Two of these screws lock a D-sub plug to 4-40 UNC posts on a controller, so 4,000 are needed a year. Measured back from the plug flange's front face, the screw passes a 3.05 mm eyelet, then a zinc ear, made in two halves that part along the screw's axis, with a 5.2 mm room from 2.5 to 8.45 mm and a 3.8 mm bore from there to 10 mm; the hood's flank then runs 1.95 mm from the screw's axis, and fingers can reach round the screw only near the hood's rear end at 46 mm. It is tightened to 0.4 N m by hand or screwdriver, must pull the ear against the flange, and when undone must draw back behind the flange's face without coming out.

One collar does two jobs here. At 5 mm across and 1.5 mm long, it bears on the front of the ear's room when tight. Undone, it slides back 4.45 mm to the 3.8 mm bore and stops. The tip stands 4.2 mm ahead of the flange, so it then lies 0.25 mm behind it.

The shank is 3.6 mm, which leaves 0.15 mm to the hood's flank; a 4 mm shank would rub. It runs to the hood's rear end, where a rolled knurl gives grip; left smooth, the thin plated end would have only friction to turn it. The knurl covers the last 9 mm, with 24 straight grooves 0.15 mm deep. Rolling raises its crests to 3.7 mm across, which still clears the flank by 0.1 mm. Even so, fingers alone would need 0.4 / 0.00185 = 220 N round the knurl for the full torque, so the end also has a slot, 0.5 mm wide and 1 mm deep.

The torque gives about 700 N, or 180 MPa on the thread's 3.9 mm². Low-carbon steel carries that and heads well. Heading upsets the collar and reduces the tip without cutting the 50.2 mm screw from thicker bar. Nickel plating protects it.

The part in build123d (millimetres):

```python
"""Thumbscrew."""

from build123d import *

THUMB_D = 3.6
THUMB_L = 50.2
THUMB_TIP = 4.2
KNURL_L = 9
KNURL_D, KNURL_DEPTH, KNURL_GROOVES = 3.7, 0.15, 24  # rolling raises the crests above the shank
SLOT = (0.5, 1.0)
THUMB_THREAD = 2.845
THUMB_COLLAR_D, THUMB_COLLAR = 5, (-4, -2.5)  # in the ear: it clamps the ear to the flange and keeps the screw


def top_edges(part):
    return part.edges().group_by(Axis.Z)[-1]


knurl_end = THUMB_TIP - THUMB_L + KNURL_L
steps = [(KNURL_D, THUMB_TIP - THUMB_L, knurl_end), (THUMB_D, knurl_end, THUMB_COLLAR[0]), (THUMB_COLLAR_D, *THUMB_COLLAR), (THUMB_THREAD, THUMB_COLLAR[1], THUMB_TIP)]
point = 0.4

with BuildPart() as screw:
    for d, z0, z1 in steps:
        with BuildSketch(Plane.XY.offset(z0)):
            Circle(d / 2)
        extrude(amount=z1 - z0)
    chamfer(top_edges(screw), point)
    chamfer(screw.edges().group_by(Axis.Z)[0], 0.3)
    with Locations((0, 0, steps[0][1])):
        Box(2 * steps[0][0], SLOT[0], 2 * SLOT[1], mode=Mode.SUBTRACT)
    with BuildSketch(Plane.XY.offset(steps[0][1])):  # grooves of the knurl
        with PolarLocations(KNURL_D / 2, KNURL_GROOVES):
            RegularPolygon(KNURL_DEPTH, 4)
    extrude(amount=KNURL_L, mode=Mode.SUBTRACT)

result = screw.part
```
